- Ties down the moving end of a flat cable on a telescopic arm.
- Where it stands: a level aluminium flange, 4 mm thick and 17 mm wide, beside an upright web. Datum: the corner between the two. The flange may be drilled from below.
- The cable, 10 mm wide and 1.2 thick, stands on edge and runs along the flange. Its middle is 16 mm up, and its near face 22.8 mm from the web.
- A clamp, 16 long and 24 high, presses the cable from the far side, with two M3 screws 8 mm above and below the cable's middle.
- A spring pulls on the cable with 18 N, and with 43 N at the end of its stroke.
- Made 600 times a year.

The cable runs 5.8 mm beyond the flange's edge, so the part is an angle: a foot on the flange and an upright face that overhangs it. It is sawn from 6061 bar and milled, which keeps the inner corner square and both legs 5 thick, enough for M3 threads straight in the metal.

The foot is 22 wide. Two M3 screws come up through the flange, 4.5 and 12 from the web, both inside its 17 mm. The upright is 28 high and covers the 24 clamp, with its threads 8 and 24 above the flange.

The length is the clamp's 16. At 43 N, 16 mm up, the pull tips the foot with 0.69 N m. Over half its length that asks 86 N of the two screws together, which is little for M3.

The model, in build123d:

```python
"""Cable anchor. Stands on the flange at z = 0, with its clamping face on x = 0; the web's face is at x = -22.8."""

import functools
from build123d import *

WALL_X = 324
SLIDE_T = 17
MIDDLE_T = 12
MIDDLE_X = WALL_X - SLIDE_T - MIDDLE_T
WEB_T = 4
INNER_Z = (156, 330)
IDLER_X = MIDDLE_X + MIDDLE_T / 2
FEED = (10, 1.2)
FEED_Z = 176
FEED_PULLEY_D = 26
FEED_CLAMP, FEED_SCREWS = (16, 24), 16
FEED_ANCHOR = (22, 28)
FEED_ANCHOR_T = 5
FEED_ANCHOR_SCREWS = (268.5, 276)
FEED_ANCHOR_X = IDLER_X - FEED_PULLEY_D / 2 - FEED[1]
DOWN = (0, 0, -1)
OUT = (1, 0, 0)
BOTH = (-1, 1)


def facing(point, way, across=None):
    """The place at point whose Z points along way."""
    return Location(Plane(point, x_dir=across, z_dir=way))


def outline(*corners):
    """A sketch through corners (u, v), or (u, v, radius) where one is rounded."""
    with BuildSketch() as sketch:
        Polygon(*[corner[:2] for corner in corners], align=None)
        for u, v, *radius in corners:
            if radius:
                fillet(sketch.vertices().sort_by_distance((u, v, 0))[0], radius[0])
    return sketch.sketch


def section(*corners):
    """Half of a round piece, through corners (diameter, z), or (diameter, z, chamfer)."""
    with BuildSketch() as sketch:
        Polygon(*[(corner[0] / 2, corner[1]) for corner in corners], align=None)
        for d, z, *edge in corners:
            if edge:
                chamfer(sketch.vertices().sort_by_distance((d / 2, z, 0))[0], edge[0])
    return Plane.XZ * sketch.sketch


def pad(sketch, plane, amount, mode=Mode.ADD):
    extrude(plane * sketch, amount=amount, dir=plane.z_dir, mode=mode)


@functools.cache
def drill_shape(steps):
    with BuildPart() as tool:
        revolve(section((0, 0), *[(d, -depth) for d, depth in steps], *[(0, -steps[-1][1])] * bool(steps[-1][0])), Axis.Z)
    return tool.part


def holes(points, way, steps):
    """Holes whose mouths at points look along way; steps are (diameter, depth) down the hole."""
    tool = drill_shape(steps)
    with Locations(*[facing(point, way) for point in points]):
        add(tool, mode=Mode.SUBTRACT)


def plain(d, depth):
    return (d, 0), (d, depth)


(width, height), t, length = FEED_ANCHOR, FEED_ANCHOR_T, FEED_CLAMP[0]
with BuildPart() as part:
    pad(outline((0, 0), (0, height), (-t, height), (-t, t), (-width, t), (-width, 0)), Plane.XZ.offset(-length / 2), length)
    holes([(x - FEED_ANCHOR_X, 0, 0) for x in FEED_ANCHOR_SCREWS], DOWN, plain(3, t))
    holes([(0, 0, FEED_Z - INNER_Z[0] - WEB_T + way * FEED_SCREWS / 2) for way in BOTH], OUT, plain(3, t))

result = part.part
```
